We need the smooth side wall of a seabed sampler. It stands on its lower edge and carries everything between it and a second wall. Datum: middle of the lower edge, x to the rear, z up.

M6 screws, 25 long, go through it into these neighbours: cross bars at (±295, 165) and (±295, 45); a steel keel bar at (160, 12); the steel handle bridge at (±17, 249); a plastic bridge at (80, 218) and (110, 218); filter brackets at x -198 and -90, z 225 and 254. The screws into steel must stay tight for years.

Recovery pulls the handle bridge up with 500 N at this wall. Hands must reach a flow meter (x -144, z 137 to 163) and a valve (x 78 to 112, z 134 to 152) from outside. A 200 mm cable tie goes round the upper rear corner and holds a bag. Seawater, 4,500 m, shells underfoot. The basket is 800 long. Ten a year.

The wall has to be stiff, proof against seawater and cheap at ten a year. I rout it from 12 mm black HDPE, 640 x 265, which leaves 13 mm of each M6 x 25 screw for the neighbour's thread.

Two windows, 212 x 77, start at z 133, just below valve and meter. Between them an 80 mm web runs down from the handle. The windows' upper outer corners are cut off parallel to the plate's own corner. That leaves a straight web of 66 mm, which the 200 mm tie can go round.

HDPE creeps under a screw head. So the three holes at the steel parts are 8.5 mm, for steel sleeves that let screw and bar clamp metal on metal. At the handle each sleeve passes 250 N, or 250 / (8.5 x 12) = 2.5 MPa on the plate. The other ten holes are 6.6 mm.

The corners are cut by 70 mm above and 42 below and rounded to 35, so no sharp corner digs into the shells.

The model, in build123d:

```python
"""Side plate, drawn lying flat: the brief's z runs along y here, and the thickness along z."""

from build123d import *

CLEAR = {2.5: 2.9, 3: 3.4, 4: 4.5, 5: 5.5, 6: 6.6}
PLATE_L, PLATE_H, PLATE_T = 640, 265, 12
TOP_CUT, BOTTOM_CUT, CORNER_R = 70, 42, 35
WINDOW_IN, WINDOW_OUT, WINDOW_SILL, WINDOW_TOP, WINDOW_CUT, WINDOW_R = 40, 252, 133, 210, 40, 22
BAR_X = 295
TOP_BAR_Z = 165
LOW_BAR_Z = 45
KEEL_X = 160
KEEL_Z = 12
BRIDGE_Z = 249
BRIDGE_SCREW = 17
LIMITER_D = 8.5  # steel sleeves let the screws of bridge and keel clamp metal on metal
FILTER_X = -144
BRACKET_X = 54
BRACKET_SCREWS = (225, 254)
COMP_X = 95
COMP_BRIDGE_Z = 218
COMP_BRIDGE_SCREW = 15
DOWN = (Align.CENTER, Align.CENTER, Align.MAX)
Z = Vector(0, 0, 1)
SIDES = (-1, 1)


def place(at, z=Z, x=None):
    return Location(Plane(origin=at, z_dir=z, x_dir=x))


def on_face(points, z, way=Z):
    return [place((x, y, z), way) for x, y in points]


def outline(points):
    """A polygon through (x, y, corner radius)."""
    with BuildSketch() as sketch:
        make_face(Wire.make_polygon([p[:2] for p in points]).edges())
        for x, y, r in points:
            if r:
                fillet(sketch.vertices().sort_by_distance((x, y, 0))[0], r)
    face = sketch.face()
    return face if face.normal_at().Z > 0 else -face


def bore(places, d, depth):
    with Locations(*places):
        Cylinder(d / 2, depth, align=DOWN, mode=Mode.SUBTRACT)


SLEEVED_SCREWS = [(KEEL_X, KEEL_Z), *[(s * BRIDGE_SCREW, BRIDGE_Z) for s in SIDES]]
PLATE_SCREWS = [*[(s * BAR_X, z) for s in SIDES for z in (TOP_BAR_Z, LOW_BAR_Z)],
                *SLEEVED_SCREWS, *[(COMP_X + s * COMP_BRIDGE_SCREW, COMP_BRIDGE_Z) for s in SIDES],
                *[(FILTER_X + s * BRACKET_X, z) for s in SIDES for z in BRACKET_SCREWS]]

end = PLATE_L / 2
half = [(end - BOTTOM_CUT, 0), (end, BOTTOM_CUT), (end, PLATE_H - TOP_CUT), (end - TOP_CUT, PLATE_H)]
window = [(WINDOW_IN, WINDOW_SILL), (WINDOW_OUT, WINDOW_SILL), (WINDOW_OUT, WINDOW_TOP - WINDOW_CUT),
          (WINDOW_OUT - WINDOW_CUT, WINDOW_TOP), (WINDOW_IN, WINDOW_TOP)]
with BuildPart() as plate:
    extrude(outline([(x, z, CORNER_R) for x, z in half] + [(-x, z, CORNER_R) for x, z in half[::-1]]), PLATE_T)
    for s in SIDES:
        extrude(outline([(s * x, z, WINDOW_R) for x, z in window]), PLATE_T, mode=Mode.SUBTRACT)
    bore(on_face(PLATE_SCREWS, PLATE_T), CLEAR[6], PLATE_T)
    bore(on_face(SLEEVED_SCREWS, PLATE_T), LIMITER_D, PLATE_T)

result = plate.part
```
